Design the shaft of a servo motor: 4,750 rpm, 11.15 N m peak, 20,000 a year. Stations run rearward from the mounting face, z = 0.

- Machine end: 16 k6, from z = −40, with a keyway for a 5 x 5 x 25 key and an M5 centre thread. Belts pull 600 N across at z = −20, with 200 N along either way.
- An optional lip seal runs on 17 mm, from z = −2.8 to 4.2.
- Front bearing 20 mm bore, z = 7.5 to 22.5, fixed both ways, with a 20 x 1.2 circlip ahead.
- Rotor parts with 22 mm bores, pressed on from the rear, from z = 32.9 to 117.1.
- Rear bearing 15 mm bore, z = 128 to 139; it carries 177 N.
- Position sensor: its 1:3 cone, 8 mm across at z = 144.5, is drawn in by an M3 screw whose tip reaches z = 130.
- All seats must run true to each other.

Both bearings, the rotor and the sensor share one axis, so every outside seat is ground in one setting between centres. C45 bar, turned first, is strong enough: bending stress peaks at the rear end of the 17 mm seal land, z = 4.7, where 600 × 0.0247 = 14.8 N m gives about 31 MPa.

As turned, though, C45 is too soft for the optional lip seal, which would wear a groove in it: the land runs at π × 0.017 × 4,750 / 60 = 4.2 m/s, and that calls for about 55 HRC. So the land is induction hardened to 55 HRC or more, about 1 mm deep, from z = −2.8 to 4.2. This is done after turning and before grinding, which then removes any warp. The hardness fades out ahead of the circlip's groove, z = 6.2, to keep the groove's corners tough; the fade lies at the bending peak, but 31 MPa is low enough for that.

A 27 mm collar stops the front bearing on one side and the rotor parts on the other. Behind it the diameters only fall, 22.03, 20 and 15.01 mm, so everything there slides on from the rear before it meets its press fit. Reliefs at the shoulders let the grinding wheel run out. Only the shoulder behind the seal land, z = 4.7, has none: there the wheel stops just short of it, past the seal's end at 4.2.

The keyway is 3 mm deep and open at the end. Its flat is 26.5 mm long, then a ramp lifts the cutter out before the 17 mm seal land. At peak torque the key's side carries 11.15 / 0.008 = 1,394 N on about 2.6 x 20 mm, or 27 MPa.

At the rear, a 60° seat 1.5 mm long forms the mouth of the sensor's cone. The grinding centre runs on that and leaves the cone unmarked.

The model, in CadQuery:

```python
"""Shaft."""

import math
import cadquery as cq

CORE_X = 37
FRONT_BEARING_X, REAR_BEARING_X = 7.5, 128
LEAD_IN = 0.3
TAP_DRILL = {3: 2.5, 4: 3.3, 5: 4.2}
FRONT_BEARING, REAR_BEARING = (20, 52, 15, 30.3, 9.5), (15, 35, 11, 21.4, 6)
BEARING_PRESS = 0.01  # both bearing seats are k5
FRONT_BEARING_END = FRONT_BEARING_X + FRONT_BEARING[2]
SHAFT_GROOVE_D = 19
SHAFT_GROOVE_W = 1.3
SHAFT_RING_EDGE = 1.5
LAMINATIONS = 217
LAMINATION_T = 0.35
CORE_L = LAMINATIONS * LAMINATION_T
STACKS = 3
STACK_L = 25.4
ROTOR_L = STACKS * STACK_L
ROTOR_X = CORE_X + (CORE_L - ROTOR_L) / 2
HUB_BORE = 22
HUB_PRESS = 0.03
BALANCE_T = 4
SHAFT_D, SHAFT_OUT, SEAL_LAND_D, SEAL_LAND_X = 16, 40, 17, -3.6  # the seal land is induction hardened to 55 HRC or more, z = -2.8 to 4.2, before grinding
SEAL_LAND_END = FRONT_BEARING_X - SHAFT_GROOVE_W - SHAFT_RING_EDGE
UNDERCUT_W, UNDERCUT_DEEP = 1.2, 0.2  # at the square shoulder, on which a pulley's hub stops 0.8 ahead of the lip seal
KEY_W = 5
KEY_DEEP = 3
KEY_FLAT = 26.5
KEY_RAMP = 5
END_DEPTHS, END_SINK = (12.5, 17), 7
COLLAR_D, NECK_D, SHAFT_END = 27, 20, 146
COLLAR_END, HUB_SEAT_END = ROTOR_X - BALANCE_T, ROTOR_X + ROTOR_L + BALANCE_T + 0.4
RELIEF_W, RELIEF_DEEP = 1.5, 0.3
TAPER_D, TAPER, TAPER_L, TAPER_DEPTHS = 8, 1 / 3, 8, (17.5, 20.5)  # encoder cone 1:3, then M3
CENTRE_L = 1.5  # a 60 degree seat ahead of the cone takes the lathe's and the grinder's centre
TAPER_X, CENTRE_D = SHAFT_END - CENTRE_L, TAPER_D + 2 * CENTRE_L * math.tan(math.radians(30))


def turned(corners):
    """A half section (radius, z), revolved about z."""
    return cq.Workplane("XZ").polyline(corners).close().revolve(360, (0, 0), (0, 1))


def blind_hole(d, depth, drilled=None):
    """A reamed hole from z = 0 down, or a tapped one with the drill's run under it; it ends in the drill's point."""
    core = TAP_DRILL[d] if drilled else d
    run = [(core / 2, -depth), (core / 2, -drilled)] if drilled else []
    return turned([(0, 0), (d / 2 + LEAD_IN, 0), (d / 2, -LEAD_IN), (d / 2, -depth), *run, (0, -(drilled or depth) - core / 2 * math.tan(math.radians(20)))])


FRONT_SEAT, HUB_SEAT, REAR_SEAT = FRONT_BEARING[0] + BEARING_PRESS, HUB_BORE + HUB_PRESS, REAR_BEARING[0] + BEARING_PRESS
ENCODER_SOCKET = [(CENTRE_D / 2, SHAFT_END), (TAPER_D / 2, TAPER_X), ((TAPER_D - TAPER * TAPER_L) / 2, TAPER_X - TAPER_L)]


def shaft_profile():
    """The shaft's outside (radius, z), from the drive end to the encoder end."""
    front, hub, rear = FRONT_SEAT / 2, HUB_SEAT / 2, REAR_SEAT / 2
    groove, rear_end = FRONT_BEARING_X - SHAFT_GROOVE_W, REAR_BEARING_X + REAR_BEARING[2] + 0.5
    return [
        (SHAFT_D / 2 - 0.8, -SHAFT_OUT), (SHAFT_D / 2, -SHAFT_OUT + 0.8), (SHAFT_D / 2, SEAL_LAND_X - UNDERCUT_W),
        (SHAFT_D / 2 - UNDERCUT_DEEP, SEAL_LAND_X - UNDERCUT_W), (SHAFT_D / 2 - UNDERCUT_DEEP, SEAL_LAND_X), (SEAL_LAND_D / 2, SEAL_LAND_X),
        (SEAL_LAND_D / 2, SEAL_LAND_END), (front - 0.3, SEAL_LAND_END), (front, SEAL_LAND_END + 0.3), (front, groove), (SHAFT_GROOVE_D / 2, groove),
        (SHAFT_GROOVE_D / 2, FRONT_BEARING_X), (front, FRONT_BEARING_X), (front, FRONT_BEARING_END - RELIEF_W),
        (front - RELIEF_DEEP, FRONT_BEARING_END - RELIEF_W), (front - RELIEF_DEEP, FRONT_BEARING_END),
        (COLLAR_D / 2 - 0.3, FRONT_BEARING_END), (COLLAR_D / 2, FRONT_BEARING_END + 0.3), (COLLAR_D / 2, COLLAR_END - 0.3), (COLLAR_D / 2 - 0.3, COLLAR_END),
        (hub - RELIEF_DEEP, COLLAR_END), (hub - RELIEF_DEEP, COLLAR_END + RELIEF_W), (hub, COLLAR_END + RELIEF_W), (hub, HUB_SEAT_END),
        (hub - 0.5, HUB_SEAT_END + 1.5), (NECK_D / 2, HUB_SEAT_END + 1.5), (NECK_D / 2, REAR_BEARING_X - 0.3), (NECK_D / 2 - 0.3, REAR_BEARING_X),
        (rear - RELIEF_DEEP, REAR_BEARING_X), (rear - RELIEF_DEEP, REAR_BEARING_X + RELIEF_W), (rear, REAR_BEARING_X + RELIEF_W),
        (rear, rear_end), (rear - 0.5, rear_end + 1.5), (rear - 0.5, SHAFT_END - 0.5), (rear - 1, SHAFT_END)]


# the keyway runs out on a ramp
keyway = (
    cq.Workplane("XZ", origin=(0, SHAFT_D / 2 - KEY_DEEP, -SHAFT_OUT + (KEY_FLAT - KEY_W) / 2))
    .slot2D(KEY_FLAT + KEY_W, KEY_W, 90)
    .workplane(offset=-2 * KEY_DEEP)
    .center(0, KEY_RAMP)
    .slot2D(KEY_FLAT + 2 * KEY_RAMP + KEY_W, KEY_W, 90)
    .loft(ruled=True)
)

shaft = (
    turned([(0, -SHAFT_OUT), *shaft_profile(), *ENCODER_SOCKET, (0, TAPER_X - TAPER_L)])
    .cut(blind_hole(3, *TAPER_DEPTHS).translate((0, 0, SHAFT_END)))
    .cut(blind_hole(5, *END_DEPTHS).rotate((0, 0, 0), (1, 0, 0), 180).translate((0, 0, -SHAFT_OUT)))
    .faces("<Z").workplane(origin=(0, 0, -SHAFT_OUT))
    .cskHole(5, END_SINK, 60, depth=3)
    .cut(keyway)
)

result = shaft
```
